We need the ring that closes the upper arm hinges of a small folding quadcopter and ties its body together. Millimetres: x from the centre line, y rearward from the hinges, z from the ground.

- It stands on the deck's wall at z 21.0, 28.8 wide outside, 26.6 inside; the roof cover sits on it at z 27.7.
- Hinge tubes at (±20.5, 0) end at z 24.0. Their bore tapers from 3.8 there to 3.5 at z 8.0, where it ends on a 1.0 floor. A 1.7 × 8 screw comes up through that floor and must clamp the stack.
- Rear arms on these tubes carry a cam facing inward, z 16.1 to 19.9. It needs a sprung nose of radius 0.6, its centre 4.55 from the pivot at both stops and 4.85 at the peak.
- Cover hooks, outer faces x ±10.2, y ±21.2, catch under z 24.0.
- The deck's hinge housings stand out from its wall and end open at z 24.0: radius 6.2 round the tubes, 17.2 wide at x ±14.5. The ring makes room for them and roofs them.
- Two 3 mm lamps look out of the tail at x ±5.6, z 20.1. The seam at z 21.0 splits their 3.2 holes.
- Moulds open straight, without side cores. 200,000 a year.

The clamping decides this piece. Two posts, 3.7 mm at the top, run 15.7 mm down through the tubes and end at z 8.3, 0.3 mm short of the floor, so one screw a side closes both hinge levels. A post that ran on to z 8.0 would reach the floor just as its roof reaches the tube: moulded 0.1 mm too long, it would take the screw's pull itself and leave the stack 0.1 mm loose. With the gap the roof lands first, and the screw still reaches 6.7 mm into the posts. The screw forms its own thread in a 1.36 mm pilot, with about 1 mm of plastic round it. Above the pilot the post is cored from the top, which keeps the wall near 1 mm and avoids a sink mark.

The roofs over the hinges are 1.2 mm thick. From each hangs a spring leaf 1.2 mm thick and 7.8 mm long. Its nose is moulded 4.25 mm from the pivot, so the cam keeps it bent by 0.3 mm at the stops and 0.6 mm at the peak.

Four lugs with their undersides at z 24.0 take the cover's hooks. Ribs reach 1.2 mm into the deck to find it. ABS suits the springs and the self-formed threads, and at 200,000 a year the ring is injection moulded. Everything points up or down, so two mould halves are enough. The nose's back end therefore stops inside the leaf, about 0.1 mm from its back: 0.2 mm longer, it would stand 0.1 mm out, a ledge that catches in the lower half.

CAD program (CadQuery, mm):

```python
"""Frame."""

import math
import cadquery as cq

WALL, RIB = 1.0, 1.3
FLANK = 1.1
DECK_WALL = 1.2
DRAFT = 1.0
FINE_DRAFT = 0.6  # bores, ribs and hooks
SHUT_DRAFT = 3.0  # where steel shuts on steel
LEAD_IN = 0.3
GAP = 0.1  # between mouldings that only lie against each other
SLIT = 0.8  # round a tongue
SEAM_LOW, SEAM_MID, SEAM_TOP = 14.7, 21.0, 27.7
LOWER_HALF, UPPER_HALF = 14.5, 13.8  # half widths
NOSE_Y, TAIL_Y = -28.1, 27.8
CORNER_X, CORNER_Y, CORNER_ANGLE = 10.9, -26.1, 36  # the facet between nose and flank
TAIL_CORNER_X, TAIL_CORNER_ANGLE = 12.3, 45
HOLE_X = 11.5
HOOK_W = 3.4
RIB_YS = (-14.0, 14.0)  # locating ribs
PIVOT_X = 20.5
STOREY = 9.3
HOUSING_R, HOUSING_Y, HOUSING_TOP = 6.3, 8.7, 25.2
WELL_SEAT = 7.0
JOURNAL_D = 5.7
POST_D, POST_FOOT = 3.7, WELL_SEAT + 1.3  # the foot stays 0.3 short of the bore's floor, so that the screw clamps the tubes
HINGE_SCREW, HINGE_SCREW_L = 1.7, 8
PILOT_END = WELL_SEAT + HINGE_SCREW_L + 0.6
BUMP_R, BUMP_H, BUMP_SEAT = 0.6, 1.2, 4.55  # seat: from the pivot to the bump's middle at either stop
PRELOAD = 0.3  # the tongue is drawn as moulded: at both stops the ramp bends it by this much, and so presses the arm on its stop
TONGUE_X, TONGUE_T, TONGUE_L, TONGUE_ROOT = 14.5, 1.2, 7.8, 18.2  # root: where its two straps leave the ceiling
TONGUE_W, TONGUE_TIP, TONGUE_ROUND = 8.4, 3.0, 0.6  # it narrows, so that it bends evenly; the round where it meets the straps
LAMP_X = 5.6
LAMP_Z = 20.1
LAMP_D = 3.0
COVER_HOOK_X = 10.2
COVER_HOOK_Y = 21.2
COVER_LUG_Z = 24.0


def tan(degrees):
    return math.tan(math.radians(degrees))


def drafted(sketch, z0, z1, draft=DRAFT):
    """The sketch, true to size at z0, drawn to z1 and narrowing on the way."""
    solid = sketch.extrude(abs(z1 - z0), taper=draft)
    if z1 < z0:
        solid = solid.mirror("XY")
    return solid.translate((0, 0, z0))


def slab(x, y, z, draft=0):
    """A block between pairs of coordinates; with draft it narrows from the first z to the second."""
    (x0, x1), (y0, y1) = sorted(x), sorted(y)
    sketch = cq.Workplane("XY").polyline([(x0, y0), (x1, y0), (x1, y1), (x0, y1)]).close()
    return drafted(sketch, *z, draft)


def pin(d, z0, z1, at=(0, 0), draft=FINE_DRAFT):
    """A boss or cored hole, d across at z0."""
    tip = d / 2 - abs(z1 - z0) * tan(draft)
    return (
        cq.Workplane("XZ")
        .polyline([(0, z0), (d / 2, z0), (tip, z1), (0, z1)])
        .close()
        .revolve(360, (0, 0), (0, 1))
        .translate((*at, 0))
    )


def lead_in(d, z, way, at=(0, 0)):
    """The chamfer at the mouth of a hole that runs up (way 1) or down (way -1) from z."""
    return pin(d + 2 * LEAD_IN, z, z + way * (LEAD_IN + GAP), at, 45)


def across(points, y, width):
    """A profile in x and z, drawn along y."""
    return cq.Workplane("XZ", origin=(0, y, 0)).polyline(points).close().extrude(width / 2, both=True)


def along(points, x, width):
    """A profile in y and z, drawn along x."""
    return cq.Workplane("YZ", origin=(x, 0, 0)).polyline(points).close().extrude(width / 2, both=True)


def blade(x, y, z, face):
    """Steel that reaches through a window to an undercut. Its side at x = face forms plastic; the other three shut on steel."""
    other = x[1] if x[0] == face else x[0]
    way = math.copysign(1, other - face)
    steel = slab((other, face - 5 * way), y, z, SHUT_DRAFT)
    return steel.intersect(slab((face, other + 5 * way), (min(y) - 1, max(y) + 1), z, FINE_DRAFT))


def about(middle, width):
    return middle - width / 2, middle + width / 2


def both(solid):
    """A feature of the left side, and its mirror image on the right."""
    return solid.union(solid.mirror("YZ"))


def plan(half, inset=0.0):
    """The fuselage from above, at the lowest seam."""
    side = [
        (CORNER_X, CORNER_Y),
        (half, CORNER_Y + (half - CORNER_X) * tan(CORNER_ANGLE)),
        (half, TAIL_Y - (half - TAIL_CORNER_X) * tan(TAIL_CORNER_ANGLE)),
        (TAIL_CORNER_X, TAIL_Y),
    ]
    sketch = cq.Workplane("XY").polyline([(0, NOSE_Y), *side, *[(-x, y) for x, y in reversed(side)]]).close()
    return sketch.offset2D(-inset, "intersection") if inset else sketch


def upper_form(wall=0.0):
    """The flanks of the frame, as a solid that reaches past the top seam."""
    return drafted(plan(UPPER_HALF, wall), SEAM_LOW, SEAM_TOP + 1)


def housing_plan(inset, inner):
    """The left hinge housing from above: a round end and two tangents, which run in to x = inner."""
    reach_x, reach_y = LOWER_HALF - PIVOT_X, HOUSING_Y
    angle = math.atan2(reach_y, reach_x) - math.acos(HOUSING_R / math.hypot(reach_x, reach_y))
    x, y = (HOUSING_R - inset) * math.cos(angle), (HOUSING_R - inset) * math.sin(angle)
    root = y + (PIVOT_X + x - inner) / math.tan(angle)
    return (
        cq.Workplane("XY")
        .moveTo(PIVOT_X + x, y)
        .lineTo(inner, root)
        .lineTo(inner, -root)
        .lineTo(PIVOT_X + x, -y)
        .threePointArc((PIVOT_X + HOUSING_R - inset, 0), (PIVOT_X + x, y))
        .close()
    )


def tongue(ceiling):
    """The left detent spring: a leaf that hangs from two straps of a housing's ceiling, with a bump at its tip."""
    tip, face = ceiling - TONGUE_L, TONGUE_X + TONGUE_T
    middle = PIVOT_X - BUMP_SEAT + PRELOAD
    bump = (
        cq.Workplane("XY", origin=(middle - BUMP_R + GAP, 0, tip))
        .slot2D(4 * BUMP_R - 2 * GAP, 2 * BUMP_R)  # its back end stays inside the leaf, so that no ledge catches in the mould
        .extrude(BUMP_H)
        .cut(across([(middle, tip), (middle + 2 * BUMP_R, tip), (middle + 2 * BUMP_R, tip + 2 * BUMP_R)], 0, TONGUE_W))  # it rides down onto the arm's sleeve round the hinge tube
    )
    return (
        slab((TONGUE_X, face), about(0, TONGUE_W), (ceiling, tip), 0.5)
        .union(slab((TONGUE_X, TONGUE_ROOT), about(0, TONGUE_W + 1), (ceiling, ceiling + TONGUE_T)))  # the straps, under which the round lies
        .edges(cq.selectors.NearestToPointSelector((face, 0, ceiling)))
        .fillet(TONGUE_ROUND)
        .intersect(along([(-TONGUE_W / 2, ceiling), (TONGUE_W / 2, ceiling), (TONGUE_TIP / 2, tip), (-TONGUE_TIP / 2, tip)], TONGUE_X, 4 * TONGUE_T))
        .union(slab((TONGUE_X + GAP, face + 0.16), about(0, 2 * BUMP_R + 1.2), (ceiling, tip), FINE_DRAFT))
        .union(bump)
    )


def tongue_window(ceiling):
    """The steel that reaches down between the straps to the top of the bump."""
    face = TONGUE_X + TONGUE_T
    return blade((face, face + 2), about(0, 2 * BUMP_R + 1), (ceiling + 1.4, ceiling - TONGUE_L + BUMP_H), face)


def tongue_slits(ceiling):
    """They free the straps from the ceiling, and leave them as thick as the tongue."""
    return (
        slab((TONGUE_X - SLIT, TONGUE_ROOT), about(0, TONGUE_W + 2 * SLIT), (ceiling, ceiling + 1.4))
        .cut(slab((TONGUE_X, TONGUE_ROOT), about(0, TONGUE_W), (ceiling, ceiling + TONGUE_T)))
        .cut(pin(JOURNAL_D + GAP, ceiling, ceiling + 1.4, (PIVOT_X, 0), 0))
    )


def post():
    """The frame's left post."""
    return pin(POST_D, SEAM_LOW + STOREY, POST_FOOT, (PIVOT_X, 0), 0.5)


def lamp_hole():
    """The left lamp's hole in the tail; the middle seam splits it."""
    return cq.Workplane("XZ", origin=(LAMP_X, TAIL_Y, LAMP_Z)).circle(LAMP_D / 2 + GAP).extrude(2, both=True)


def housing_notch():
    """The room in the frame's wall for the deck's left housing."""
    return drafted(housing_plan(0.02, HOLE_X - 1), SEAM_MID, SEAM_LOW + STOREY, 0)


def post_core():
    return pin(POST_D - 2 * WALL, HOUSING_TOP, PILOT_END + WALL, (PIVOT_X, 0), 0.5)


def lug_steel(end):
    """The steel that comes down from above to the top of a lug."""
    pad = UPPER_HALF - FLANK - 0.35
    return blade((COVER_HOOK_X - 0.3, pad), about(end * COVER_HOOK_Y, HOOK_W + 0.6), (SEAM_TOP + 1, COVER_LUG_Z + RIB), pad)


under, foot_z = SEAM_LOW + STOREY, POST_FOOT
frame = upper_form().intersect(slab((-40, 40), (-40, 40), (SEAM_MID, SEAM_TOP)))

# Roofs of the hinge housings
roof = (
    drafted(housing_plan(0.1, UPPER_HALF - FLANK), under, HOUSING_TOP)
    .faces(">Z")
    .edges("not <X")
    .chamfer(0.6)
)
frame = frame.union(both(roof))
frame = frame.cut(upper_form(FLANK)).cut(both(housing_notch())).cut(both(lamp_hole()))

# Posts of the folding hinges, cored from below for the hinge screws and from above to keep the wall even
pivot = post().faces("<Z").edges().chamfer(LEAD_IN)
pilot = pin(0.8 * HINGE_SCREW, foot_z, PILOT_END, (PIVOT_X, 0)).union(lead_in(0.8 * HINGE_SCREW, foot_z, 1, (PIVOT_X, 0)))
frame = frame.union(both(pivot)).cut(both(pilot)).cut(both(post_core()))

# Detent springs of the rear arms
frame = frame.cut(both(tongue_slits(under))).union(both(tongue(under))).cut(both(tongue_window(under)))

# Lugs that the cover's hooks catch under
root = UPPER_HALF - 0.6
for end in (-1, 1):
    frame = (
        frame.union(both(slab((COVER_HOOK_X + GAP, root), about(end * COVER_HOOK_Y, HOOK_W), (COVER_LUG_Z, COVER_LUG_Z + RIB))))
        .union(both(slab((root - FLANK, root), about(end * COVER_HOOK_Y, HOOK_W + 1), (SEAM_TOP, COVER_LUG_Z), FINE_DRAFT)))
        .cut(both(lug_steel(end)))
    )

# Ribs that find the deck
seat = LOWER_HALF - DECK_WALL - GAP
for y in RIB_YS:
    frame = frame.union(both(slab((seat - RIB, seat), about(y, RIB), (SEAM_TOP, SEAM_MID - 1.2), FINE_DRAFT)))

result = frame
```
